At one end of a two-row battery pack, this part carries switchgear and control board, and ties the rows together while they are lifted in. Heights are from the pack's middle, depths from the tray under it, distances out from its end plates.

- End plates: M5 threads at heights ±83 mm, depths 40 and 72 mm. Straps 1 mm thick cross them.
- Contactor, 210 g: two M4 × 8 screws through ears 5 mm thick, at heights 98 and 156 mm, depth 81 mm.
- Board, 84 × 216 mm: six standoffs at depths 12 and 84 mm, heights −144, −42 and 60 mm.
- Fuse and shunt: bases 20 mm high, centred 24.5 mm out at heights +59.9 and −59.9 mm, each on two M4 screws 18 mm apart. Their tops lie at depths 119.1 and 116.1 mm.
- A converter leaves 52 mm of room.
- 40,000 a year.

Contactor and board lie flat against the pack's end, while fuse and shunt need seats square to it. One sheet gives both: an 89 × 324 mm plate with two shelves folded outward. It is 2.5 mm galvanised steel, blanked in a die and bent on the brake.

The shelves lie at depths of 119.1 − 20 = 99.1 mm and 116.1 − 20 = 96.1 mm, so each base comes to its height without packing. They reach 43.5 mm out, inside the 52 mm.

Four embosses, 3 mm high, rest on the end plates and hold the sheet 2 mm clear of the straps. Loose spacers are not needed. Two of them sit on each row, so the plate holds the rows at their distance.

The M4 threads are tapped in drawn collars. These give 4 / 0.7 = 5.7 turns, where the bare sheet would give 2.5 / 0.7 = 3.6. The contactor's screws reach only 8 − 5 = 3 mm in, and so take 3 / 0.7 = 4.3 turns; screws 10 mm long would press 0.5 mm into the straps. The contactor's collars stand 1.5 mm proud toward the pack and still clear the straps by 0.5 mm.

The part in CadQuery (millimetres):

```python
"""Management plate. Stands on four embosses on the left end plates (x = 0), with a shelf each for fuse and shunt.

Outward is -x; y is the depth from the tray less 60, and z the height from the pack's middle plus 190.
"""

import cadquery as cq

HEIGHT = 380
MID = HEIGHT / 2
BOTH = (-1, 1)
CLEAR = {3: 3.4, 4: 4.5, 5: 5.5, 6: 6.6, 8: 8.4}
STANDOFF_D = 4.2
FILM = 0.5  # insulating liners
COLLAR_H = 1.5
CELL_T = 50
CELL_H = 116
POLE_PITCH = 97
POLE_H = 2.6
CELLS, PAD_T, PACK_X, TRAY_Y, ROW_OFF = 8, 1, 23, -60, 83
CELL_PITCH = CELL_T + PAD_T
STACK_L = CELLS * CELL_PITCH + PAD_T
CELL_TOP = TRAY_Y + FILM + CELL_H
POLE_TOP = CELL_TOP + POLE_H
PLATE_T = 16
PLATE_TAPS = (-20, 12)
PACK_L = STACK_L + 2 * PLATE_T
PACK_LEFT = PACK_X - PACK_L / 2
BMS_T, BMS_GAP, BMS_Y, BMS_Z, EMBOSS_D = 2.5, 3, (-58, 31), (30, 354), 13
BMS_BOARD_Y = -12
BMS_BOARD_Z = 148
BMS_HOLES = [(i * 36, j * 102) for i in BOTH for j in (-1, 0, 1)]
POWER_X, STUD_PITCH, SHELF_W, SHELF_L = -222, 50.8, 38, 74  # strip fuse 50.8, M8
BASE_H = 20
BASE_SCREWS = 18
BASE_OFF = ROW_OFF - POLE_PITCH / 2 + STUD_PITCH / 2
SHUNT_T = 3
SHELF_Y = {1: POLE_TOP - BASE_H, -1: POLE_TOP - SHUNT_T - BASE_H}  # fuse above, shunt below
CONTACTOR_Z = 317
CONTACTOR_EAR_Y = 21
CONTACTOR_EARS = 58

face = -BMS_GAP - BMS_T


def shelf(y, z):
    """A sheet bent at an inside radius of its thickness, its top at y and its middle at z."""
    return (
        cq.Workplane("XY", origin=(0, 0, z))
        .moveTo(-BMS_GAP, 0)
        .lineTo(-BMS_GAP, y - 2 * BMS_T)
        .tangentArcPoint((-2 * BMS_T, 2 * BMS_T))
        .lineTo(face - SHELF_W, y)
        .lineTo(face - SHELF_W, y - BMS_T)
        .lineTo(face - BMS_T, y - BMS_T)
        .tangentArcPoint((BMS_T, -BMS_T))
        .lineTo(face, 0)
        .close()
        .extrude(SHELF_L / 2, both=True)
        .edges("|Y")
        .edges("<X")
        .fillet(3)
    )


def cones(x):
    """The four emboss cones, their wide ends at x."""
    cone = cq.Solid.makeCone(EMBOSS_D / 2 + BMS_GAP, EMBOSS_D / 2, BMS_GAP)
    return cq.Workplane("YZ", origin=(x, 0, 0)).pushPoints(seats).eachpoint(lambda loc: cone.moved(loc), True)


seats = [(y, MID + row * ROW_OFF) for row in BOTH for y in PLATE_TAPS]
collars = [
    (
        cq.Workplane("YZ", origin=(face, 0, 0)),
        [(CONTACTOR_EAR_Y, CONTACTOR_Z + j * CONTACTOR_EARS / 2) for j in BOTH],
    )
]
collars += [
    (
        cq.Workplane("XZ", origin=(0, y, 0)),
        [(POWER_X - PACK_LEFT, MID + row * BASE_OFF + j * BASE_SCREWS / 2) for j in BOTH],
    )
    for row, y in SHELF_Y.items()
]

plate = (
    cq.Workplane("XY", origin=(face, BMS_Y[0], BMS_Z[0]))
    .box(BMS_T, BMS_Y[1] - BMS_Y[0], BMS_Z[1] - BMS_Z[0], centered=False)
    .edges("|X")
    .fillet(3)
)
for row, y in SHELF_Y.items():
    plate = plate.union(shelf(y, MID + row * BASE_OFF))

plate = plate.union(cones(-BMS_GAP)).cut(cones(face))
plate = plate.cut(cq.Workplane("YZ").pushPoints(seats).circle(CLEAR[5] / 2).extrude(-BMS_T))

for plane, points in collars:  # drawn collars, tapped M4
    plate = plate.union(plane.pushPoints(points).circle((4 + BMS_T) / 2).extrude(BMS_T + COLLAR_H))
    plate = plate.cut(plane.pushPoints(points).circle(4 / 2).extrude(BMS_T + COLLAR_H))

plate = plate.cut(
    cq.Workplane("YZ", origin=(face, 0, 0))
    .pushPoints([(BMS_BOARD_Y + y, BMS_BOARD_Z + z) for y, z in BMS_HOLES])
    .circle(STANDOFF_D / 2)
    .extrude(BMS_T)
)

result = plate
```
